A crawler's belt is kept tight by a ram that pushes the front idler forward through a fork. The piece wanted here joins the fork's two side plates and takes the ram's push.

1. Datum: the belt's middle plane and the ram's axis, which lies in it.
2. The fork plates are aluminium, 10 mm thick, with inner faces 74 mm either side of the datum. Each has two 11 mm holes at the ram's height, 32 mm apart along the direction of travel.
3. The ram's rod is 30 mm in diameter, with a flat end tapped M12, 24 mm deep.
4. Full reverse drive presses the idler back with 12 kN.
5. It works in sand and sea water, and slides up to 60 mm with the fork.
6. Eight pieces a year.

This is a short beam: 12 kN in the middle, fork plates at the ends. I saw it from solid 60 × 40 mm 6061 bar, 148 mm long, so that its sawn ends set the distance between the plates. Aluminium matches the plates and makes no galvanic couple with them.

The 60 mm side lies along the push. At the middle a 13.5 mm hole takes a bolt into the rod, which leaves 26.5 mm of the 40 mm height. The stress there is 12 kN × 148 / 4 / 15.9 cm³ = 28 MPa.

Each end has two M10 threads at ±16 mm, 23 mm deep. Through the 10 mm plates, 30 mm screws then grip over 20 mm: two diameters, which aluminium needs if they are to be tightened hard. The 60 mm width leaves 9 mm of metal outside each thread.

All holes are drilled in one jig, and the bar needs no milling. Paint protects it.

The part in FreeCAD (millimetres):

```python
"""Fork bridge. z runs across the belt from one sawn end: the belt's middle plane is z = 74, and the ram's axis lies in it along x, at y = 0."""

import FreeCAD as App
import Part
from FreeCAD import Vector
from math import radians, tan

X = Vector(1, 0, 0)
Z = Vector(0, 0, 1)
PITCH = {3: 0.5, 4: 0.7, 6: 1, 8: 1.25, 10: 1.5, 12: 1.75, 16: 2, 20: 2.5}
CLEAR = {3: 3.4, 4: 4.5, 6: 6.6, 8: 9, 10: 11, 12: 13.5, 16: 17.5, 20: 21}

FORK_IN = 74
BRIDGE_BOLTS = (-16, 16)
w, h, length = 60, 40, 2 * FORK_IN


def through(z, d, y=0):
    """A hole through the bar, along x."""
    return Part.makeCylinder(d / 2, w, Vector(w / 2, y, z), -X)


def hole_depth(depth, pitch):
    """How far the drill's full diameter goes: a blind thread needs three pitches more."""
    return depth + 3 * pitch


def tapped(at, along, d, depth):
    """A blind hole, tapped to its depth, that ends in the drill's point."""
    core, deep = (d - PITCH[d]) / 2, hole_depth(depth, PITCH[d])
    thread = Part.makeCylinder(d / 2, depth, at, along)
    drilled = Part.makeCylinder(core, deep, at, along)
    point = Part.makeCone(core, 0, core * tan(radians(31)), at + along * deep, along)
    return thread.fuse([drilled, point]).removeSplitter()


bar = Part.makeBox(w, h, length, Vector(-w / 2, -h / 2, 0))

holes = [through(FORK_IN, CLEAR[12])]
for x in BRIDGE_BOLTS:
    for z, way in ((0, Z), (length, -Z)):
        holes.append(tapped(Vector(x, 0, z), way, 10, 23))

result = bar.cut(holes)
Part.show(result)
```
